Students knock parked and carried drones against walls and tables, and this guard shields the outward 120° of each motor while letting cooling air through. With the motor's axis at arm height as origin and x outward, the motor's rotating bell is 88 mm across between z 13 and 41, and the propeller and its hub turn above z 41. The fixed housing under it is 84 mm across, with cooling fins down to z −28. Two M3 screws at (21.2,±25.3) come up from below into faces at z −29; no other fixing is available. It lives in sun, dust and spray, hangs at the end of a long arm where every gram counts, and 2,400 are made a year.

An open basket that takes knocks, weighs little and is needed 2,400 times a year is a moulding. PA6-GF30 is tough and stiff enough for thin bars.

The floor is 4 mm thick with its top at z −29, so it passes 1 mm under the fins. An inner arc from 28 to 38 mm radius carries the two screw holes. Five spokes, 4 mm wide, join it to an outer arc at 60 mm.

Four posts rise from there to a band at z 30, well under the propeller. They stand at least 14 mm from the spinning bell, so they can bend before touching it. The band is 3 mm thick and runs out to 71 mm, so it takes a knock before the motor does.

The posts lean outward, from 60 mm radius at the floor to 63 mm at the top, and narrow from 6 to 3.6 mm. A conical core can therefore shut against the cavity between them, and the mould needs no slides.

The part in build123d (millimetres):

```python
"""Guard cage."""

import math
from build123d import *

CLEAR = {3: 3.4, 4: 4.5, 5: 5.5}
POD_BOSS_R = 33
POD_BOSS_ANGLE = 50
POD_SCREWS = [(POD_BOSS_R * math.cos(math.radians(a)), POD_BOSS_R * math.sin(math.radians(a))) for a in (POD_BOSS_ANGLE, -POD_BOSS_ANGLE)]
CAGE_ARC, CAGE_LOW, CAGE_HIGH, CAGE_T, CAGE_FLOOR_T = 120, -29, 30, 3, 4
CAGE_R, CAGE_TOP_R, CAGE_RIM, CAGE_BAND, CAGE_HUB = 60, 63, 4, 8, (28, 38)
SPOKES, SPOKE_W, POSTS, POST_W = (-58, -29, 0, 29, 58), 4, (-56, -19, 19, 56), (6, 3.6)


def polar(r, angle):
    return r * math.cos(math.radians(angle)), r * math.sin(math.radians(angle))


def outline(points, plane=Plane.XZ):
    """A closed sketch through the points: the half section of a turned piece, or a profile."""
    with BuildSketch(plane) as sketch:
        with BuildLine():
            Polyline(*points, close=True)
        make_face()
    return sketch.sketch


def sector(points):
    """A section turned through the cage's arc."""
    return Solid.revolve(outline(points, Plane.XZ.rotated((0, 0, -CAGE_ARC / 2))).face(), CAGE_ARC, Axis.Z)


bottom, under = CAGE_LOW - CAGE_FLOOR_T, CAGE_HIGH - CAGE_T
under_r = CAGE_TOP_R - (CAGE_TOP_R - CAGE_R) * CAGE_T / (CAGE_HIGH - CAGE_LOW)
with BuildPart() as posts:
    for angle in POSTS:
        taper = [(-POST_W[0] / 2, CAGE_LOW), (POST_W[0] / 2, CAGE_LOW), (POST_W[1] / 2, CAGE_HIGH), (-POST_W[1] / 2, CAGE_HIGH)]
        extrude(outline(taper, Plane.YZ.offset(CAGE_R - 10)).rotate(Axis.Z, angle), 20, dir=(*polar(1, angle), 0))
    add(sector([(CAGE_R - CAGE_RIM, CAGE_LOW), (CAGE_R, CAGE_LOW), (CAGE_TOP_R, CAGE_HIGH), (CAGE_TOP_R - CAGE_T, CAGE_HIGH)]), mode=Mode.INTERSECT)
with BuildPart() as cage:
    for r0, r1 in (CAGE_HUB, (CAGE_R - CAGE_RIM, CAGE_R)):
        add(sector([(r0, bottom), (r1, bottom), (r1, CAGE_LOW), (r0, CAGE_LOW)]))
    with BuildSketch(Plane.XY.offset(bottom)):
        with Locations(*[Location((*polar((CAGE_HUB[1] + CAGE_R - CAGE_RIM) / 2, a), 0), (0, 0, a)) for a in SPOKES]):
            Rectangle(CAGE_R - CAGE_HUB[1] - 1, SPOKE_W)
    extrude(amount=CAGE_FLOOR_T)
    add(posts.part)
    add(sector([(under_r, under), (CAGE_TOP_R + CAGE_BAND, under), (CAGE_TOP_R + CAGE_BAND, CAGE_HIGH), (CAGE_TOP_R, CAGE_HIGH)]))
    with Locations(*POD_SCREWS):
        Hole(CLEAR[3] / 2)

result = cage.part
```
